A motor's encoder runs on its own bearings on the end of the motor shaft; what is wanted here is the link that keeps its housing from turning. With the shaft's axis as centre, the motor offers two posts of 8 mm with M3 threads at 37.5 mm above and below. The encoder offers two bosses of 7 mm with M3 threads at 27 mm left and right, their faces 0.3 mm behind the posts' faces. Between the bosses a hub of 30 mm ends level with their faces, and the cover leaves a room of 85 mm across. The shaft end may sit 0.04 mm off centre and moves about 0.1 mm along the axis as it warms. One count of the encoder is 48 microradians, and bearing drag is about 0.01 N m. Air near 97 C; 6,000 a year.

The link has to be soft along and across the axis and stiff in turn. A flat leaf does this if each screw ear hangs on slender arms that run tangentially: they bend easily, but a twist loads them end-on.

The leaf is 0.3 mm thick, which just fills the step between posts and bosses, and is blanked in one stroke from hard 301 strip. The plate is 50 x 65 mm. Slits 1.5 mm wide, 40 mm long beside the post ears and 50 mm beside the housing ears, leave arms 1.5 mm wide at the edges. The post ears give up and down, the housing ears sideways. A 34 mm hole clears the hub.

I estimate 2500 N m/rad in turn, so the drag twists it by 4 microradians, a twelfth of a count. Across, at up to 160 N/mm, an offset of 0.04 mm loads the bearings with about 6 N. Both are to be tested.

CAD program (build123d, mm):

```python
"""Encoder mount. A cross flexure: each ear hangs on two slender tangential arms. Those of the posts give up and down, those of the housing sideways, and all along the axis.
Against turning they act end-on: 70 and 160 N/mm across, 2500 N m/rad in turn."""

import math
from build123d import *

CLEAR = {2: 2.2, 2.5: 2.9, 3: 3.4, 4: 4.5, 5: 5.5, 8: 9}
POST_D = 8
LEAF_T = 0.3
LEAF_PLATE = (50, 65)
LEAF_BORE = 34
LEAF_EAR_R = 37.5
LEAF_ARM_W, LEAF_SLIT_W, LEAF_SLITS, LEAF_R = 1.5, 1.5, (40, 50), 3
HOUSING_BOSS_D = 7
HOUSING_SCREW_R = 27


def polar(r, angle):
    return (r * math.cos(math.radians(angle)), r * math.sin(math.radians(angle)))


def circle_of(d, count, start):
    return [polar(d / 2, start + 360 * k / count) for k in range(count)]


POST_HOLES = circle_of(2 * LEAF_EAR_R, 2, 90)
LEAF_HOLES = circle_of(2 * HOUSING_SCREW_R, 2, 0)


def encoder_mount_outline():
    (wide, high), inset = LEAF_PLATE, LEAF_ARM_W + LEAF_SLIT_W / 2
    with BuildSketch() as outline:
        RectangleRounded(wide, high, LEAF_R)
        SlotCenterToCenter(2 * LEAF_EAR_R, POST_D, rotation=90)
        SlotCenterToCenter(2 * HOUSING_SCREW_R, HOUSING_BOSS_D)
        fillet([v for v in outline.vertices() if min(math.dist((abs(v.X), abs(v.Y)), root) for root in ((POST_D / 2, high / 2), (wide / 2, HOUSING_BOSS_D / 2))) < 0.01], 1)
        with GridLocations(0, high - 2 * inset, 1, 2):
            SlotOverall(LEAF_SLITS[0], LEAF_SLIT_W, mode=Mode.SUBTRACT)
        with GridLocations(wide - 2 * inset, 0, 2, 1):
            SlotOverall(LEAF_SLITS[1], LEAF_SLIT_W, rotation=90, mode=Mode.SUBTRACT)
        Circle(LEAF_BORE / 2, mode=Mode.SUBTRACT)
        with Locations(*LEAF_HOLES, *POST_HOLES):
            Circle(CLEAR[3] / 2, mode=Mode.SUBTRACT)
    return outline.sketch


with BuildPart() as mount:
    extrude(encoder_mount_outline(), LEAF_T)

result = mount.part
```
